Where a 2.5 mm tether leaves the tail of an underwater vehicle, it needs a guide that lets crews haul from any side with 110 N without kinking or chafing it. The guide is held in a 5 mm thick wall, in a 10.4 mm round hole that is split along its axis: the two hull halves close round it. The outer end of the tail is 22 mm wide and 19 mm high. Inside, the tether soon turns sideways toward an anchor, so that edge must be kind to it as well. The tether's centreline may not bend tighter than three diameters. The guide can be threaded on before the tether is terminated. Two a year, for fresh and sea water.

Any joint line in the mouth would be an edge for the tether to saw on, so the guide is one turned piece, threaded on early. Acetal is slippery, takes up little water and turns to a smooth finish.

The bore is a single arc of 7 mm radius round a 3 mm throat. The tether's centreline then bends at 7 + 1.25 = 8.25 mm, or 3.3 diameters, whichever side it is pulled to. The arc runs on past the throat and opens to 5.5 mm at the inner end, for the turn toward the anchor.

Outside, a 10 mm neck, 5.4 mm long, lies in the wall with 0.2 mm of play at each face. The 18 mm head and the 13 mm collar keep it there once the halves close. Hauled sideways with 110 N, the tether runs 1.25 mm outside the mouth, 4.25 mm out from the neck. The bending stress is 110 × 4.25 / 89 mm³ ≈ 5 MPa, which is small for acetal. The tether's pull inward presses the head onto the wall's outer face and doesn't squeeze the neck.

CAD program (OpenSCAD, mm):

```openscad
// Tether fairlead. Its mouth is z = 0. The bore's arc runs on past the throat, where the tether turns toward the anchor.

$fn = 192;
eps = 0.01;

HULL_END = -338;
ROOM_END = -333;
FAIRLEAD_BORE = 3;
FAIRLEAD_R = 7;
FAIRLEAD_EDGE = 0.3;
FAIRLEAD_PLAY = 0.2;
// diameter, length; the shells close on the neck
FAIRLEAD_HEAD = [18, 3];
FAIRLEAD_NECK = [10, ROOM_END - HULL_END + 2 * FAIRLEAD_PLAY];
FAIRLEAD_COLLAR = [13, 2.6];
FAIRLEAD_L = FAIRLEAD_HEAD[1] + FAIRLEAD_NECK[1] + FAIRLEAD_COLLAR[1];

module outline() {
    head_r = FAIRLEAD_HEAD[0] / 2;
    neck_r = FAIRLEAD_NECK[0] / 2;
    collar_r = FAIRLEAD_COLLAR[0] / 2;
    collar_z = FAIRLEAD_L - FAIRLEAD_COLLAR[1];
    polygon([
        [0, 0],
        [head_r - FAIRLEAD_EDGE, 0],
        [head_r, FAIRLEAD_EDGE],
        [head_r, FAIRLEAD_HEAD[1]],
        [neck_r, FAIRLEAD_HEAD[1]],
        [neck_r, collar_z],
        [collar_r, collar_z],
        [collar_r, FAIRLEAD_L - FAIRLEAD_EDGE],
        [collar_r - FAIRLEAD_EDGE, FAIRLEAD_L],
        [0, FAIRLEAD_L]
    ]);
}

module bore() {
    difference() {
        translate([-eps, -eps])
            square([FAIRLEAD_BORE / 2 + FAIRLEAD_R + eps, FAIRLEAD_L + 2 * eps]);
        translate([FAIRLEAD_BORE / 2 + FAIRLEAD_R, FAIRLEAD_R])
            circle(FAIRLEAD_R);
    }
}

module fairlead() {
    rotate_extrude()
        difference() {
            outline();
            bore();
        }
}

fairlead();
```
